- Carries a robot's jaw, and slides 3 mm to each side with it.
- Datum: the middle of the head, sizes to each side alike.
- Slider in the middle: a nylon bore of 3.95 mm, gripping over 6 mm, moves the shaft sideways with up to 20 N.
- Fixed nylon lugs: 4.04 mm bores from 35 to 40 mm, in which it slides.
- Ball bearings in the jaw's arms: 4 × 9 × 4 mm, from 45 to 49 mm, put on by hand. The jaw must not come off outward.
- Load: 100 N across the shaft at the left bearing, when the jaw servo stalls.
- Environment: dry, no grease near the silicone face.
- One per head, 60 a year.

Bending decides the diameter. With the jaw shifted fully outward, the loaded bearing's middle is 50 mm out and the lug ends at 40 mm. So 100 N × 10 mm acts on a 4 mm shaft with a section modulus of 6.2 mm³: about 160 MPa. Stainless 303 carries that, and it runs dry in nylon without rusting.

One diameter, 3.99 mm, serves all three fits. It is tight in the slider's 3.95 mm bore, slides in the lugs at 4.04 mm, and slips through the 4 mm bearings. A plain rod like this can be ground centreless after its ends and grooves are turned.

The grooves, 3.2 mm across and 0.65 mm wide, start 49 mm from the middle, just outside the bearings, and take E-clips. They lie beyond the loaded length, so they don't weaken it. At 102 mm overall, 1.35 mm of full diameter and chamfer remains outside each clip.

The part in CadQuery (millimetres):

```python
"""Jaw shaft."""

import cadquery as cq

JAW_BEARING = (4, 9, 4, 5.6)
JAW_ARM_X = 44
JAW_ARM_T = 5
JAW_SHAFT_L = 102


def turned(profile):
    """A solid of revolution about z from (radius, z)."""
    return cq.Workplane("XZ").polyline(profile).close().revolve(360, (0, 0, 0), (0, 1, 0))


CLIP_X, CLIP_GROOVE, JAW_SHAFT_D = JAW_ARM_X + JAW_ARM_T, (3.2, 0.65), JAW_BEARING[0] - 0.01  # g6: it slips through its bearings

r, end, (groove, wide) = JAW_SHAFT_D / 2, JAW_SHAFT_L / 2, CLIP_GROOVE
half = [(r, CLIP_X), (groove / 2, CLIP_X), (groove / 2, CLIP_X + wide), (r, CLIP_X + wide), (r, end - 0.3), (r - 0.3, end), (0, end)]
shaft = turned([*((r, -z) for r, z in half[::-1]), *half])

result = shaft
```
